A short lifting column in a press is partly balanced by an air cylinder beside it. This piece closes the column's lower end and links it to the cylinder's rod. It also meets the upper stop.

Datum: the rail seats on the column's back, centre line, lower end; x is negative toward the front.

- Column: 200 mm wide, from x = −122 to 3, with M10 threads in its end at x = −112 and −7, y = ±14.
- Rod at (−55, 277), pulling up with 2.7 kN. Its collar has a 19 mm neck and bears from below on a loose conical seat, 36 mm across and 7.5 thick. Both must float 1.5 mm either way.
- Stop buffer, 40 mm across, at (26, 0), pressing down with 14 kN.
- The press bed comes within 18 mm of the column's end. On it a cable tray, 45 mm high, stands in front of x = −129.
- At the upper stop the sole rises past the column's guide blocks, which start at x = 7.5 and y = ±27, and the plate behind them at x = 48.
- Oil mist. 12 a year.

Only 18 mm is left above the press bed, so the sole is a flat 15 mm plate and nothing projects below it. The four M10 screws are countersunk, and the rod's collar sits in a counterbore.

An arm tapers from the column's full depth to 56 mm at its end, 28 mm past the rod. The rod's pull bends it most at the column's wall: 2.7 kN × 177 mm on a 132 × 15 section gives 97 MPa. At the back a tongue 48 mm wide reaches under the buffer. At its root 14 kN × 20 mm gives 156 MPa. But the buffer pushes the sole off the column, so the bending grows up to the back screws. There 14 kN × 33 mm, on about 74 mm less two 11 mm holes, gives 237 MPa. S355 carries all three.

Prised over the inner edge of the column's 20 mm back wall, those two screws pull with up to 14 kN × 43 / 10 = 60 kN, or 30 kN each. They must be class 10.9, which bears about 38 kN with a countersunk head.

The rod's hole is 22 mm, and the counterbore 39 mm, which gives neck and seat their 1.5 mm of float. A 4 mm ledge remains above the seat.

The outline is laser-cut with 4 mm corners. The counterbore is cut last, with the plate held by its own screw holes.

The part in CadQuery (millimetres):

```python
"""Column sole."""

import cadquery as cq


def both(*sizes, about=0):
    return sorted(about + side * size for size in sizes for side in (-1, 1))


def grid(us, vs):
    return [(u, v) for u in us for v in vs]


CLEAR = {10: 11}
SUNK_HEAD = {10: 22.4}
HEAVY = 25
THICK = 20
MEDIUM = 15
STOCK = 3  # milled and ground off the seats of rails, racks and blocks once a column is welded and stress-relieved
RECESS = 3
GUIDE_35_TOP = 48
MID_DEPTH = 102
MID_FRONT_T = THICK
MID_COLUMN_HALF = 100
COLUMN_GAP = GUIDE_35_TOP - RECESS
SOLE_TONGUE = (44, 24)
CYLINDER_W = 94
CYLINDER_X = -100
CHEEK_Y = 165
SPACER_T = 40
CYLINDER_Y = CHEEK_Y + HEAVY + SPACER_T + CYLINDER_W / 2
CUP_D = 36
COLLAR_NECK = 19
COLLAR_LEDGE = 4
COLLAR_FLOAT = 3
SOLE_SCREW_Y = both(14)


def sole_screws():
    return grid([STOCK - THICK / 2, -MID_DEPTH - MID_FRONT_T / 2], SOLE_SCREW_Y)


rod, front, half, (tip, tongue) = CYLINDER_X + COLUMN_GAP, -MID_DEPTH - MID_FRONT_T - 4, MID_COLUMN_HALF, SOLE_TONGUE

part = (
    cq.Workplane("XY", origin=(0, 0, -MEDIUM))
    .polyline([(front, -half), (6, -half), (6, -tongue), (tip, -tongue), (tip, tongue), (6, tongue), (6, half),
               (rod + 28, CYLINDER_Y + 28), (rod - 28, CYLINDER_Y + 28), (front, half)])
    .close()
    .extrude(MEDIUM)
    .edges("|Z")
    .fillet(4)
)

# From below, where the workplane's y runs along -y
below = cq.Plane(origin=(0, 0, -MEDIUM), xDir=(1, 0, 0), normal=(0, 0, -1))
part = (
    part.copyWorkplane(cq.Workplane(below))
    .pushPoints([(rod, -CYLINDER_Y)])
    .cboreHole(COLLAR_NECK + COLLAR_FLOAT, CUP_D + COLLAR_FLOAT, MEDIUM - COLLAR_LEDGE)
)
part = (
    part.copyWorkplane(cq.Workplane(below))
    .pushPoints([(x, -y) for x, y in sole_screws()])
    .cskHole(CLEAR[10], SUNK_HEAD[10], 90)
)

result = part
```
